- Holds one motion sensor in a cotton suit that is strapped to an infant's limbs. It is sewn in empty; one in twelve is glued to a flat cover instead. The board goes in afterwards, and comes out by hand for each wash.
- Board: 30 × 45 × 1.6 mm, square corners. Pins stand 2 mm out below.
- Two upright ribbon sockets, 17 mm either side of the board's middle, about 9 mm high. Both must stay reachable from above.
- Narrowest pocket in the suit: 38 mm wide and 19 mm high, open at both ends.
- One face lies toward the infant.
- Load: a third of a 12 kg infant's weight, 40 N, on top.
- Sweat, and washing with the suit.
- 120 a year.

The board must slide in after sewing, so the case is a drawer: rails along both sides, an end wall, and one open end. The rails reach 2 mm under the board's edges and 1 mm over them, with 0.25 mm of play. They carry it 2.2 mm above a smooth 1.2 mm floor, so its pins never reach the infant's side.

At the open end, slits free the last 16 mm of each rail as a latch. Its barb reaches 0.8 mm over the board's corner and is bent aside by hand to release it.

A bridge 19 mm long crosses the middle, between the two sockets. It leaves 9.6 mm above the board, enough for a socket to slide through. Even with all 40 N at its middle, its 1.8 mm roof, spanning 28 mm, sees about 27 MPa, a little over half of PA12's strength.

At 36 mm wide and 16.4 mm high it fits the pocket. Four 1.4 mm eyes in the floor take the thread. Grooves and latches in one piece suit powder printing, and 120 a year don't pay for a mould.

CAD program (CadQuery, mm):

```python
"""Sensor case. Floor, rails and bridge are one closed ring, with a smooth face toward the infant. The board slides in from +y to the end wall, and two latches close behind it."""

import cadquery as cq

PCB_T = 1.6
IMU_BOARD = (30, 45)
IMU_CASE = (36, 16.4)
IMU_BRIDGE = 19
IMU_BOARD_Z = 3.4
IMU_FLOOR, IMU_WALL, IMU_LEDGE, IMU_PLAY, IMU_BARB = 1.2, 1.8, 1, 0.25, 0.8


def both_sides(half):
    return [*half, *[(-x, y) for x, y in reversed(half)]]


(w, h), edge, end = IMU_CASE, IMU_BOARD[0] / 2 + IMU_PLAY, IMU_BOARD[1] / 2 + IMU_PLAY
ledge, groove = IMU_BOARD[0] / 2 - IMU_LEDGE, IMU_BOARD_Z + PCB_T + IMU_PLAY
rail, tip, slit = groove + 1.5, end + 3, 0.6

case = (
    cq.Workplane("XY", origin=(0, -end - IMU_WALL, 0))
    .box(2 * (edge + IMU_WALL), end + IMU_WALL + tip, rail, centered=(True, False, False))
    .edges("|Z")
    .fillet(1.5)
)
bridge = (
    cq.Workplane("XY")
    .box(w, IMU_BRIDGE, h, centered=(True, True, False))
    .edges("|Y and >Z")
    .fillet(1.5)
)
room = (
    cq.Workplane("XZ", origin=(0, -end, 0))
    .polyline(both_sides([
        (ledge - 1, IMU_FLOOR),
        (ledge - 1, IMU_BOARD_Z),
        (edge, IMU_BOARD_Z),
        (edge, groove),
        (ledge, groove),
        (ledge, h - IMU_WALL),
    ]))
    .close()
    .extrude(-(end + tip))
)
case = case.union(bridge).cut(room)

# frees the rail's end as a latch
slits = (
    cq.Workplane("XY", origin=(0, IMU_BRIDGE / 2, 0))
    .pushPoints([(side * (edge - slit / 2), 0) for side in (-1, 1)])
    .box(slit, tip, IMU_BOARD_Z, centered=(True, False, False))
)
case = case.cut(slits)

catch = IMU_BOARD[0] / 2 - IMU_BARB
barb = (
    cq.Workplane("XY", origin=(0, 0, groove))
    .polyline([(catch, end), (edge + 0.2, end), (edge + 0.2, tip - 0.2), (catch, end + 0.6)])
    .close()
    .extrude(-(PCB_T - IMU_PLAY))
)
case = case.union(barb).union(barb.mirror("YZ"))

# eyes for the thread
eyes = (
    cq.Workplane("XY")
    .rarray(ledge, IMU_BOARD[1] - 20, 2, 2)
    .circle(1.4 / 2)
    .extrude(IMU_FLOOR)
)
case = case.cut(eyes)

result = case
```
